In a robot's elbow, a gear stands out of its cast housing and needs a closed surround up to the next, turning link. All positions run along the joint's axis from the gear's seat.

- Housing: a round spigot, 113 mm in diameter, ends at 0. Its shoulder is at −14 mm, where the outside is 120 mm across.
- The gear's outer ring and its screw heads stay within 110 mm diameter and do not turn.
- The next link begins at 32.5 mm, also 120 mm across. A rubber lip seal, 115 mm in diameter and seated 2 mm deep, must be held with its seat's outer face at 31 mm.
- The gear's screws are tightened before the next link is fitted.
- No drive torque passes through, only knocks.
- People touch it: no steps, no sharp edges. It is coloured green.
- 100 a year.

Every surface is round, so this is a turned part. Starting from aluminium 6061 tube rather than bar saves boring out the middle. It is then painted green on the outside only: the rear bore and the rear face stay bare, as paint would fill the 0.03 mm a side that the glue needs.

The ring is 45 mm long, from the housing's shoulder at −14 to 31 mm, which leaves a 1.5 mm gap to the turning link. Its outside is 120 mm, flush with both neighbours.

The rear bore is 113.06 mm: 0.06 mm over the spigot, for adhesive. Without torque to carry, glue holds it, and no screw heads show. The bore steps down at 1 mm, just past the spigot's end, so the ring seats on the shoulder and nowhere else.

In front of that step the bore is 111 mm, which clears the gear by 0.5 mm all round. The wall there is 4.5 mm. The seal's recess, 115 mm across and 2 mm deep, leaves 2.5 mm.

The model, in CadQuery:

```python
"""Elbow ring. The ring that closes round the gear of the elbow's joint J4 and carries its seal."""

import cadquery as cq

BOND = 0.06
LEAD_IN = 0.5
SEAL_DEPTH = 2
J4_SEAT = 114
ELBOW_GUARD = dict(start=100, end=145, seat=J4_SEAT, outer=120, spigot=113, bore=111, seal=115)

guard = ELBOW_GUARD
start, end = guard["start"] - guard["seat"], guard["end"] - guard["seat"]

ring = (
    cq.Workplane("XY", origin=(0, 0, start))
    .circle(guard["outer"] / 2)
    .extrude(end - start)
    .faces(">Z").edges().chamfer(1)
    .faces(">Z").workplane().cboreHole(guard["bore"], guard["seal"], SEAL_DEPTH)
    .faces("<Z").workplane().hole(guard["spigot"] + BOND, 1 - start)
    .faces("<Z").edges().chamfer(LEAD_IN)
)

result = ring
```
